The robot's outer shell is lowered over its frame and must then be fixed at the rear, one place on each side. Please design the piece that receives those screws: two per robot, 600 a year.

Heights are from the floor. The frame offers the straight rear edge of a 6 mm steel base plate, between 118 and 124 mm up. The inner face of the shell's 1.2 mm steel wall stands 6 mm behind that edge. Two M4 screws come through the wall from outside, one above the other, at 102 and 139 mm. The wall's lower edge is at 95 mm, and nothing may show below it.

The shell comes off for repairs, so the threads must last. Allow for a 100 N pull on the wall at the upper screw.

The gap between plate edge and shell is 6 mm, so a flat piece of 6 mm S235 fills it exactly and needs no bend. It is laser-cut, 24 mm wide and 51 mm tall, and welded against the plate's edge.

It runs from 95 to 146 mm, 7 mm past each screw. Its lower end is level with the shell's edge, so it stays hidden.

Both holes are tapped M4 straight into the steel. Six millimetres give a full 1.5 diameters of thread, enough for repeated removal without a nut or insert. The holes lie at least 13 mm clear of the base plate, so weld heat and spatter stay away from the threads.

A 100 N pull at the upper screw acts 15 mm above the plate: 1.5 N m on a section of 144 mm³, about 10 MPa.

The model, in CadQuery:

```python
"""Shell post, drawn lying flat: y is the height from the floor, and z = 0 is the face against the base plate's edge."""

import cadquery as cq

POST_ZS = (102, 139)
PLATE_T = 6


def panel(x0, x1, y0, y1, t, r=0):
    body = (
        cq.Workplane("XY")
        .center((x0 + x1) / 2, (y0 + y1) / 2)
        .rect(abs(x1 - x0), abs(y1 - y0))
        .extrude(t)
    )
    return body.edges("|Z").fillet(r) if r else body


post = panel(-12, 12, POST_ZS[0] - 7, POST_ZS[1] + 7, PLATE_T, 3)
holes = (
    cq.Workplane("XY")
    .pushPoints([(0, z) for z in POST_ZS])
    .circle(2)
    .extrude(PLATE_T)
)

result = post.cut(holes)
```
